Please design the seal for the ends of an oil mist filter element. The element is a stiff, porous fibre tube, 50 mm outside and 25 mm inside, and one seal goes on each end. Gas must not escape through any of the end's open pores.

Taking the tube's end as datum, a bare metal lip rounded to R1 presses on the seal along a 37.5 mm circle with 200 N. It must come to rest 1.5 to 2.5 mm above the datum. The end may be out of parallel by 0.3 mm, and the seal has to take that up. A 24.5 mm spigot on the tube's axis passes through the seal into the bore, and gas has to come through there too.

It lives in mineral pump oil mist and water vapour at -10 to 80 C. We need 20,000 a year and have no moulding press.

The end's pores are open from bore to rim, so the seal has to cover all of it: a flat ring, 50 mm outside and 25 mm inside. The bore clears the 24.5 mm spigot by 0.25 mm a side.

Nitrile rubber suits mineral oil at 80 C and is still flexible at -10 C. The lip presses with only 200 / (π x 37.5) = 1.7 N/mm, so I take a soft grade, 50 Shore A. I estimate that the lip sinks about 20% into it. A 2.5 mm sheet then gives 0.5 mm of squeeze, leaves the lip 2 mm above the tube, and covers the 0.3 mm error.

With no moulding press, the ring is cut from sheet. A steel-rule die cuts both circles in one stroke, which keeps them concentric. The web is 12.5 mm wide, five times the thickness, so it cuts cleanly. Both faces are plain: one takes adhesive, the other the lip, and there is no groove to line up.

CAD program (CadQuery, mm):

```python
"""End gasket. Flat ring that closes the pores of the tube's end and takes the housing's sealing lip."""

import cadquery as cq

OUTSIDE_D = 50
BORE_D = 25  # centres on the housing's spigots, which follow no standard
GASKET_T = 2.5

result = (
    cq.Workplane("XY")
    .circle(OUTSIDE_D / 2)
    .circle(BORE_D / 2)
    .extrude(GASKET_T)
)
```
